A drone's 7 kg battery is held down by a strap 25 mm wide and up to 3 mm thick, which needs an anchor on either side; the same piece, fixed in front of the battery, keeps it from sliding forward. It is held by two M4 screws, 36 mm apart, in threaded inserts in a flat plastic top. At 3 g the battery pulls with 210 N, so each anchor takes 105 N upward. It is exposed to sun and spray, the strap must not chafe on it, and with three on each drone the yearly number is 6,000.

The strap needs a slot, and the two screws already mark its ends. So the part is a bar on two posts, with a screw through each post that carries the pull straight into the inserts.

The posts are 9.6 mm across at the top, which leaves 26.4 mm between them for the 25 mm strap, and the slot is 4.2 mm high. The bar is 10 mm wide and 2.8 mm thick. With 105 N spread over the strap's width it bends with about 620 N mm, or about 51 MPa with its edges rounded, which glass-filled nylon bears. The whole is 7 mm high, enough to stop the battery's lower edge when it stands in front.

The mould parts 1 mm below the top face, where the bar is widest. From there bar and posts narrow by 2° downward, so everything under that line draws one way and no parting line crosses the slot, where it would chafe the strap.

The loaded strap bends round the bar's long edges. Sharp ones would chafe it, the more so with the parting line along the upper ones, so the bar's upper and lower edges are rounded to 1 mm. That puts the parting line on the bar's sides, where its flash must be trimmed off, and raises the stress from the 47 MPa of a sharp-edged bar to about 51 MPa.

The model, in FreeCAD:

```python
"""Strap bridge."""

import math

import FreeCAD as App
import Part
from FreeCAD import Vector

BRIDGE_SPAN = 36


def tan(angle):
    return math.tan(math.radians(angle))


def slot(r, z):
    """A slot outline with end radius r at height z."""
    x = BRIDGE_SPAN / 2
    return Part.Wire([
        Part.LineSegment(Vector(-x, -r, z), Vector(x, -r, z)).toShape(),
        Part.Arc(Vector(x, -r, z), Vector(x + r, 0, z), Vector(x, r, z)).toShape(),
        Part.LineSegment(Vector(x, r, z), Vector(-x, r, z)).toShape(),
        Part.Arc(Vector(-x, r, z), Vector(-x - r, 0, z), Vector(-x, -r, z)).toShape(),
    ])


BRIDGE_H = 7


def make_strap_bridge():
    bar = Part.makeLoft([slot(5 - 2.8 * tan(2), BRIDGE_H - 2.8), slot(5, BRIDGE_H)], True, True)
    rims = [e for e in bar.Edges if e.BoundBox.ZLength < 0.1]
    part = bar.makeFillet(1, rims)  # the loaded strap bends round them

    ends = [Vector(-BRIDGE_SPAN / 2, 0, 0), Vector(BRIDGE_SPAN / 2, 0, 0)]
    height = BRIDGE_H - 1
    for p in ends:
        part = part.fuse(Part.makeCone(9.6 / 2 - height * tan(2), 9.6 / 2, height, p))
    for p in ends:
        part = part.cut(Part.makeCylinder(4.4 / 2, BRIDGE_H, p))
    return part.removeSplitter()


result = make_strap_bridge()
Part.show(result)
```
